This part keeps four batteries down in a robot's battery box and supports the box's lid. Heights count from the battery tops, distances from the pack's centre. The batteries stand in two rows whose middles are 95.5 mm to either side; their terminals lie 156.5 mm out. Between the rows is a flange 4.3 mm up, with two M5 threads 42 mm from the centre along the rows. Foam cushions, 6 mm thick, go between this part and the batteries. The lid's underside is 59 mm up, and its M5 screws come down 77 mm along and 90 mm across. A fuse block 24 mm high, held by two M4 screws 70 mm apart, must find a place too. A jolt can throw the batteries up with 180 N. Ten are needed yearly.

Two jobs at two heights suggest a hat section turned upside down: its floor presses on the batteries, and its feet carry the lid. I fold it from one piece of 2 mm 5052.

The floor is screwed hard onto the flange through two holes. The cushions are then squeezed from 6 to 4.3 mm, so the grip on the batteries doesn't depend on how tight the screws are.

At 220 mm long it reaches 110 mm to each side, past the rows' middles and well short of the terminals. Each row pushes up with 90 N, or 8.6 N m at the centre, which the two upright sides take with ease.

The sides rise 54.7 mm to feet 22 mm wide, with holes for four press-in M5 nuts. The trough between them shelters the fuse block. Anodising resists the damp.

CAD program (FreeCAD, mm):

```python
"""Battery strap. Holds the batteries down through a cushion on each row, and carries the lid on its feet; z = 0 is its underside."""

import FreeCAD as App
import Part
from FreeCAD import Vector

TUBE_D = 20
RAIL_LOW = 138
BAY_TOP = 320
BEARER_T = 3
SHEET = 2
TRAY_Z = RAIL_LOW + TUBE_D / 2 + BEARER_T + SHEET
BOX_FLOOR = TRAY_Z + SHEET
BATTERY = (99, 151, 104)
STRAP_W, STRAP_L, STRAP_FOOT, STRAP_BOLT, FUSE_BOLT, LID_BOLTS = 130, 220, 22, 42, 35, (77, 90)
CUSHION_GAP = 4.3
BATTERY_TOP = BOX_FLOOR + BATTERY[2]
STRAP_Z = BATTERY_TOP + CUSHION_GAP


def corners(a, b):
    return [(i * a, k * b) for i in (1, -1) for k in (1, -1)]


def both(half):
    return -half, half


def holes(z, points, d, reach):
    """Holes that reach so far to each side of the plane at z."""
    return [Part.makeCylinder(d / 2, 2 * reach, Vector(x, y, z - reach)) for x, y in points]


def bends(shape, points):
    """The long edges at these (x, z), on both sides of the strap."""
    return [
        e for e in shape.Edges
        if abs(e.CenterOfMass.y) < 1e-3
        and any(abs(abs(e.CenterOfMass.x) - x) < 1e-3 and abs(e.CenterOfMass.z - z) < 1e-3 for x, z in points)
    ]


outer, top = STRAP_W / 2, BAY_TOP - SHEET - STRAP_Z
inner, end = outer - SHEET, outer + STRAP_FOOT
half = [(outer, 0), (outer, top - SHEET), (end, top - SHEET), (end, top), (inner, top), (inner, SHEET)]
section = [*half, *[(-x, z) for x, z in half[::-1]]]
points = [Vector(x, -STRAP_L / 2, z) for x, z in section]
part = Part.Face(Part.makePolygon([*points, points[0]])).extrude(Vector(0, STRAP_L, 0))

# inside and outside of the bends
part = part.makeFillet(SHEET, bends(part, [(inner, SHEET), (outer, top - SHEET)]))
part = part.makeFillet(2 * SHEET, bends(part, [(outer, 0), (inner, top)]))

part = part.cut([
    *holes(0, [(x, 0) for x in both(STRAP_BOLT)], 5.5, SHEET),
    *holes(0, [(0, y) for y in both(FUSE_BOLT)], 5.4, SHEET),
    *holes(top, corners(*LID_BOLTS), 6.4, SHEET),
])

result = part
Part.show(result)
```
